- The moving rod of a linear actuator: carries force from a drive nut to the customer's pin.
- Datum: z = 0 at the nut's shoulder, on the rod's axis.
- Nut: male thread M17x1 from z = 2 to 9, then a 15.6 mm nose to z = 22.
- Two opposed M4 x 5 set screws at z = 13.5 bear on the nose and stand 2.8 mm out of the rod, to key a guide. They must lie parallel to the front pin.
- Front pin: 6 mm or 1/4 inch, at z = 146, in a fork 22 mm wide.
- The lead screw's tip, 15.5 mm across, reaches z = 129 inside the rod.
- Outside, the rod slides through a 20.25 mm plastic bush and an O-ring 20 x 2.
- Force ±2000 N, peak 2500; torque 1.9 N m at the set screws, peak 2.4.
- Splashed in use. Quantity: 20,000 a year.

The bush and O-ring fix the outside at 20 mm, which is a stock size of drawn bar, so the rod is turned from 6061-T6 without reducing its diameter. It is left bare, so wear under the seal is to be tested.

A 16 mm bore, 131 mm deep, clears the screw's tip by 2 mm at its deepest. The front stays solid, so no separate end piece has to be joined on. The eye is drilled 6.4 mm, with 9 mm of metal beyond its centre: tear-out at the peak is 2500/(2 x 5.8 x 20) = 11 MPa.

The weakest ring is at the M17 thread, where the wall is 1.5 mm: 2500 N over 87 mm² is 29 MPa. The thread stops at 10.5 mm, so the set screws sit in the thicker 2 mm wall beyond it. I drill their holes and the eye in one jig; that makes them parallel wherever the nut's thread comes tight.

CAD program (build123d, mm):

```python
"""Rod. In one piece, with a solid end; the eye and the set screws' holes are drilled in one jig."""

import math
from build123d import *

PIN_DISTANCE = 230
PIN_HOLE = 6.4  # for a 6 mm or 1/4 inch clevis pin
EYE_END = 9  # metal beyond the pin's middle
ROD_TIP = PIN_DISTANCE + EYE_END
EDGE = 0.3  # broken edges and lead-ins
ROD_D, ROD_BORE = 20, 16
ROD_BORE_DEPTH, DRILL_POINT, EYE_SINK = 131, 140, 8
ROD_THREAD = 17
ROD_THREAD_DEPTH = 10.5
NUT_BACK = 80
NUT_HEAD = 4
M4 = 4
SET_SCREW_X = 97.5
ROD_BACK = NUT_BACK + NUT_HEAD
ROD_LENGTH = ROD_TIP - ROD_BACK


def rise(height, angle):
    return height * math.tan(math.radians(angle))


def half_section(points):
    """Half the section of a turned piece, from (radius, z) corners."""
    with BuildSketch(Plane.XZ) as section:
        with BuildLine():
            Polyline(points, close=True)
        make_face()
    return section.sketch


outer, bore, thread = ROD_D / 2, ROD_BORE / 2, ROD_THREAD / 2
with BuildPart() as rod:
    revolve(half_section([
        (thread, 0), (outer - EDGE, 0), (outer, EDGE), (outer, ROD_LENGTH - EDGE), (outer - EDGE, ROD_LENGTH), (0, ROD_LENGTH),
        (0, ROD_BORE_DEPTH + rise(bore, 90 - DRILL_POINT / 2)), (bore, ROD_BORE_DEPTH), (bore, ROD_THREAD_DEPTH), (thread, ROD_THREAD_DEPTH),
    ]), Axis.Z)
    for side in (1, -1):
        with Locations(Plane((0, side * outer, ROD_LENGTH - EYE_END), z_dir=(0, side, 0))):
            CounterSinkHole(PIN_HOLE / 2, EYE_SINK / 2, outer, 90)
        with Locations(Plane((0, side * outer, SET_SCREW_X - ROD_BACK), z_dir=(0, side, 0))):
            Hole(M4 / 2, outer / 2)

result = rod.part
```
